Parcels go into a delivery robot through an opening in its side, 380 mm wide and 332 mm high in an aluminium frame, and a leaf must close it flush. From the opening's centre, two bought hinges take M5 screws at x = 174 mm, y = ±101 and ±131 mm. A pull handle, with a lock's strike plate behind it, takes M5 screws at x = −172 mm, y = ±45 mm. The lock's bolt points toward the hinges and holds the strike plate's flange 34 mm behind the leaf; its tip lies 7 mm beyond the face where it enters, and it has 0.5 mm play in the flange. When shut, the strike plate rests on a magnet catch fixed to the frame, out to the plate's edge 25 mm from the flange, toward the leaf's end. In a tight turn the goods may press outward on the middle with 60 N. Sun can warm the leaf 40 °C above the workshop's temperature. Ten are wanted each year.

I cut the leaf from 3 mm aluminium 5052-H32 by laser. Its edges are then broken, since hands pass them, and it is anodised black. It weighs 1.0 kg, which pulls at the upper hinge with only 8 N.

Between hinge and handle screws the leaf spans 346 mm. Taken as a beam, 60 N in the middle gives 5.2 N m on 495 mm³, about 10 MPa, which even acrylic bears well for short spells.

But acrylic bends too far. With 3000 MPa and 743 mm⁴, and both ends free to tilt, it would bow 23 mm and tilt the strike plate by 0.2 rad. The tilt carries the flange 34 × 0.2 = 7 mm toward the hinges, which is all that the bolt has, and the bow draws it further, so the door could open in a turn. Only the magnet catch could prevent that, by holding the plate's edge. Holding the tilt takes 3.5 N m at the handle, and so presses on the catch with 3.5/0.025 = 140 N. The catch is sold for its pull, not for such a push.

Aluminium has 70,000 MPa, so the same leaf bows 1 mm and tilts the plate by 0.009 rad. This carries the flange 34 × 0.009 = 0.3 mm toward the hinges. Over 6 mm of the bolt's 7 mm remain, so the door stays shut. The plate's edge turns inward by 25 × 0.009 = 0.2 mm, less than the 0.5 mm that the bolt's play lets the plate move out, so the catch needn't take any push.

The outline is 378 × 330 mm, 1 mm clear on every side. Even if the frame stays cool, a leaf 40 °C warmer grows by only about 0.4 mm across this width, so it still swings free. Corners get a 2 mm radius, and the six M5 screws have 5.5 mm holes.

CAD program (build123d, mm):

```python
"""Door, of aluminium, since acrylic would bow off the lock's bolt."""

from build123d import *

CLEAR = {3: 3.4, 4: 4.5, 5: 5.5, 6: 6.6, 8: 9}  # clearance holes
SHEET = 3  # aluminium sheet, panes and roof
MODULE_W, MODULE_L, MODULE_R = 600, 1000, 90
PROFILE = 20
CORNER_Y = MODULE_L / 2 - MODULE_R
SIDE_POST_Y = CORNER_Y - PROFILE / 2
PANE_W = 378
PANE_H = 330
PANE_R = 2
PANE_Y = SIDE_POST_Y / 2
HINGE_Z = 116
HINGE_T = 5
HINGE_SCREW_Z = 15
HINGE_SCREW_Y = 16
HINGE_AT = (MODULE_W / 2 + HINGE_T, SIDE_POST_Y - PROFILE / 2)
HANDLE_Y, HANDLE_PITCH = 28, 90
SIDES = (1, -1)
HINGE_SCREW_ZS = [a * HINGE_Z + b * HINGE_SCREW_Z for a in SIDES for b in SIDES]


def round_sketch(places, d):
    """A sketch of circles, for the caller to cut as round holes."""
    with BuildSketch() as circles:
        with Locations(*places):
            Circle(d / 2)
    return circles.sketch


def pane(*holes):
    """Seen from outside, with its outer face on top."""
    with BuildPart() as piece:
        with BuildSketch():
            RectangleRounded(PANE_W, PANE_H, PANE_R)
            for places, d in holes:
                add(round_sketch(places, d), mode=Mode.SUBTRACT)
        extrude(amount=SHEET)
    return piece.part


hinges = [(HINGE_AT[1] - HINGE_SCREW_Y - PANE_Y, z) for z in HINGE_SCREW_ZS]

result = pane((hinges + [(HANDLE_Y - PANE_Y, s * HANDLE_PITCH / 2) for s in SIDES], CLEAR[5]))
```
